Each of a drone engine's two silencers ends in an upright stub of 6061 aluminium. This part slips over it and carries the exhaust up and away. The outlet must be at least 120 mm above the stub's shoulder.

Measured from that shoulder, the stub is 41.8 mm in diameter and 26 mm long. It has a 4.1 mm cross hole at a height of 7.5 mm, for a headed pin; the head is 6 mm across and 1 mm thick. A bought spring band, 11 mm wide and made for 45 mm outside diameter, sits at heights from 2 to 13 mm. It is the only clamp, and must also keep the pin in.

The joint heats and cools on every flight, shakes with the engine and sees 30 g at landing. It must come apart in the field. 400 a year.

Standard tube does nearly all of this: 45 mm outside with a 1.5 mm wall is 42 mm inside, 0.2 mm over the stub. In the stub's own alloy, that fit stays much the same hot and cold. Sawn to 132 mm, it puts the outlet above the required height.

A plain tube would not close under the band, so one slit, 2 mm wide, runs 21 mm up from the foot. Taking up 0.2 mm of diameter closes it by only 0.6 mm. It ends 5 mm below the stub's top, so the stub still covers it from inside, and its round end spares the tube a sharp corner.

Opposite the slit is a 6.1 mm hole at 7.5 mm. The pin's head sinks into it: 1 mm of head in 1.5 mm of wall lies below the surface, so the band passes over it and shuts it in. If the band slackens, the pin still stops the tube from lifting or turning. Tumbling takes off the burrs.

The part in build123d (millimetres):

```python
"""Stack."""

from build123d import *

STACK_D = 45
STACK_WALL = 1.5
STACK_FROM = 125
STACK_TOP = 257
BAND_FROM, BAND_W = 2, 11
STACK_SLIT = (2, 21)
STACK_PIN_HEAD = (6, 1)


def barrel(d, start, end):
    run = Vector(end) - Vector(start)
    return Solid.make_cylinder(d / 2, run.length, Plane(start, z_dir=run))


def cut(*tools):
    add(list(tools), mode=Mode.SUBTRACT)


def turned(profile):
    """A body of revolution about z from (radius, z) corners."""
    with BuildPart() as part:
        with BuildSketch(Plane.XZ):
            Polygon(*profile, align=None)
        revolve(axis=Axis.Z)
    return part.part


def tube(d, wall, z0, z1):
    return turned([(d / 2 - wall, z0), (d / 2, z0), (d / 2, z1), (d / 2 - wall, z1)])


STACK_L, STACK_PIN_Z = STACK_TOP - STACK_FROM, BAND_FROM + BAND_W / 2


def pin_hole(d, z):
    """For the stack's pin or its head, opposite the slit."""
    return d + 0.1, (-STACK_D / 2, 0, z), (6 - STACK_D / 2, 0, z)


width, length = STACK_SLIT
with BuildPart() as part:
    add(tube(STACK_D, STACK_WALL, 0, STACK_L))
    with BuildSketch(Plane.YZ):
        SlotOverall(2 * length, width, rotation=90)
    extrude(amount=STACK_D, mode=Mode.SUBTRACT)
    cut(barrel(*pin_hole(STACK_PIN_HEAD[0], STACK_PIN_Z)))

result = part.part
```
